A small gear pinion in a robot's wrist or elbow must be built up on the bench, then set along its axis to a tenth or better.

- Datum: the seat face in the aluminium housing.
- Housing: bore 29 mm, at least 33 deep from the datum; in front of it a room 40 mm across.
- A 0.5 mm setting shim lies on the seat.
- Pinion shaft: 10 mm journals for two angular contact bearings, 10 x 26 x 8, at −4 to 4 and 24 to 32.
- Tooth forces: up to 2.3 kN along the axis, either way, and about 0.87 kN sideways, beyond the inner bearing.
- Gear oil, warm in use.
- 9,000 a year, the same for three axes.

The bearings need one stiff sleeve that goes in and out with the pinion, so that only the shim changes during setting.

The barrel is 28.98 mm across and reaches 32 mm into the 29 mm bore. Bearing seats are 0.012 mm under 26 for a light press. Between them a 22 mm bore leaves 2 mm shoulders, which hold the outer rings 20 mm apart. That spacing steadies the overhung teeth.

Only 1.5 mm of wall is left round the bearings. I therefore use C45 steel, which grows with the bearing rings as the oil warms; aluminium would loosen its grip.

A 39.6 mm flange, 3.5 thick, sits on the shim. Four M3 screws on a 34 mm circle hold it, each with 2.3 kN / 4 = 575 N to carry. Everything is round, so it is turned, and the screw holes are drilled in a jig.

The model, in CadQuery:

```python
"""Pinion holder."""

import cadquery as cq

LEAD_IN = 0.5
CLEAR = {3: 3.4, 4: 4.5, 5: 5.5, 6: 6.6, 8: 9, 10: 11, 12: 13.5, 16: 18}
SEAT_GRIP = 0.012

HOLDER_D, HOLDER_LENGTH, HOLDER_ROOM, HOLDER_SCREW_R = 29, 32, 40, 17

SHIM_T = 0.5
FRONT_BEARING, HOLDER_FLANGE = HOLDER_LENGTH - 8, HOLDER_ROOM - 0.4

# flange and body
flange = (
    cq.Workplane("XY", origin=(0, 0, -4))
    .circle(HOLDER_FLANGE / 2)
    .extrude(4 - SHIM_T)
    .edges("%CIRCLE")
    .chamfer(LEAD_IN)
)
body = (
    cq.Workplane("XY", origin=(0, 0, -SHIM_T))
    .circle((HOLDER_D - 0.02) / 2)
    .extrude(HOLDER_LENGTH + SHIM_T)
)
holder = flange.union(body)

# bore with a bearing seat at each end
holder = (
    holder.faces("<Z").workplane(origin=(0, 0, 0)).hole(22)
    .faces("<Z").workplane(origin=(0, 0, 0)).hole(26 - SEAT_GRIP, 8)
    .faces(">Z").workplane(origin=(0, 0, 0)).hole(26 - SEAT_GRIP, HOLDER_LENGTH - FRONT_BEARING)
)

# lead-in chamfers
holder = (
    holder.edges("%CIRCLE").edges(cq.selectors.RadiusNthSelector(0)).chamfer(0.3)
    .faces(">Z").edges().chamfer(0.3)
    .faces("<Z").edges(cq.selectors.RadiusNthSelector(0)).chamfer(LEAD_IN)
)

# screw holes
result = (
    holder.faces("<Z").workplane(origin=(0, 0, 0))
    .polarArray(HOLDER_SCREW_R, 45, 360, 4)
    .hole(CLEAR[3])
)
```
